Design the floor of an outdoor electrical panel, which lets conduits of 1/2, 3/4, 2 and 2-1/2 in enter from below, drains stray rain and holds the door's latch; 60,000 a year are needed. From the centre line, the box's outer back face and the floor's underside, the side walls' inner faces are at x ±179.5 and the back's at 1.5 mm, with 4 mm dimples on the sides 6.5 up, 16.5 and 95.5 forward. The latch slides underneath on two rivets at x 46, 82 and 102 forward, and is pulled down with 150 N at 128; brackets at x 26 and 66 tie the floor to a sheet 101 forward, and the door's bottom flange, 4.5 to 6 mm below, has 16 mm wide slots at x -10 and 140, from 119.1 to 122.4 forward, by which the floor must keep the door from being pulled away.

Stamped 1.5 mm galvanised sheet suits a flat part with many holes at this volume, and powder coating follows welding.

- **Flanges:** the sides and rear turn up 16 mm to lie against the walls for spot welding. Slots in the side flanges, 4.4 mm wide and open at the top, slide up over the wall dimples and set the floor's height without a gauge.
- **Keepers:** two 12 mm wide tabs are bent down from the floor itself. They reach 8 mm below it, so 2 mm stands out under the door's flange. The door can move out only 0.4 mm before its slots meet them.
- **Latch:** two 3.6 mm holes take the rivets' tails. The 150 N acts 26 mm ahead of the front one, so the sheet's flex there is still to be tested.
- **Water:** 6 mm drains sit near the two front corners.
- **Knockouts:** six are sheared through but for one small tie each, and stand 1.2 mm up into the box, ready to be struck out. The program draws the cuts shut.

CAD program (build123d, mm):

```python
"""Bottom."""

from build123d import *

T = 1.5  # steel sheet, and its inside bend radius
BEND = 2 * T
RELIEF = BEND + 0.5  # at a folded corner
BOX_W = 362
BOX_D = 126.5
INNER = BOX_W / 2 - T
LAP = 16  # weld and door flanges
LATCH_X = 46
LATCH_RIVETS = (-102, -82)
TAIL_D = 3.5
KEEPER_XS = (-10, 140)
KEEPER_Y = -121
KEEPER_W = 12
KEEPER_H = 8
KO_STEP = 1.2  # a knockout is sheared through but for one small tie; the cut has no width and is drawn shut
DIMPLE_D = 4
KO = {0.5: 22.2, 0.75: 28.2, 1: 34.9, 1.5: 50.4, 2: 62.7, 2.5: 75.4}  # UL 50 knockouts, by the conduit's trade size in inches
BOTTOM_KOS = [(-133, -56, 2.5), (138, -60, 2), (-62, -30, 0.75), (-62, -68, 0.75), *[(x, -30, 0.5) for x in (-27, 5)]]
DRAINS = [(-160, -110), (160, -110)]
LOW_DIMPLES = [(-16.5, 6.5), (-95.5, 6.5)]
UP = (Align.CENTER, Align.CENTER, Align.MIN)


def block(x, y, z):
    """A box between two values on each axis."""
    with BuildPart() as part:
        with Locations((sum(x) / 2, sum(y) / 2, sum(z) / 2)):
            Box(*(abs(b - a) for a, b in (x, y, z)))
    return part.part


def folded(plane, points, length, t=T):
    """Sheet folded along a centre line, extruded from the plane."""
    with BuildPart() as part:
        with BuildSketch(plane):
            with BuildLine():
                FilletPolyline(*points, radius=1.5 * t)
            trace(line_width=t)
        extrude(amount=length, dir=plane.z_dir)
    return part.part


def half_shear(d, h):
    """A disc sheared part way up through the sheet under z = 0."""
    Cylinder(d / 2, h, align=UP)
    with Locations((0, 0, -T)):
        Cylinder(d / 2, h, align=UP, mode=Mode.SUBTRACT)


x = INNER - T / 2
with BuildPart() as bottom:
    add(folded(Plane.XZ.offset(2 * BEND), [(-x, LAP), (-x, T / 2), (x, T / 2), (x, LAP)], BOX_D - 2 * BEND))
    add(folded(Plane.YZ.offset(3 * T - INNER), [(-1.5 * T, LAP), (-1.5 * T, T / 2), (-LAP, T / 2)], 2 * INNER - 6 * T))
    for y, z in LOW_DIMPLES:
        add(block((-INNER, INNER), (y - 2.2, y + 2.2), (z - DIMPLE_D / 2, LAP)), mode=Mode.SUBTRACT)
    with Locations(*[(u, KEEPER_Y) for u in KEEPER_XS]):
        add(block((-KEEPER_W / 2 - 2, KEEPER_W / 2 + 2), (-LAP, RELIEF + 0.5), (0, T)), mode=Mode.SUBTRACT)
        add(folded(Plane.YZ.offset(-KEEPER_W / 2), [(2 * BEND, T / 2), (T / 2, T / 2), (T / 2, -KEEPER_H)], KEEPER_W))
    fillet(bottom.edges().filter_by(Axis.Y).group_by(Axis.Z)[0], 2)
    for u, v, size in BOTTOM_KOS:
        with Locations((u, v, T)):
            half_shear(KO[size], KO_STEP)
    with Locations(*DRAINS):
        Hole(3)
    with Locations(*[(LATCH_X, y) for y in LATCH_RIVETS]):
        Hole(TAIL_D / 2 + 0.05)

result = bottom.part
```
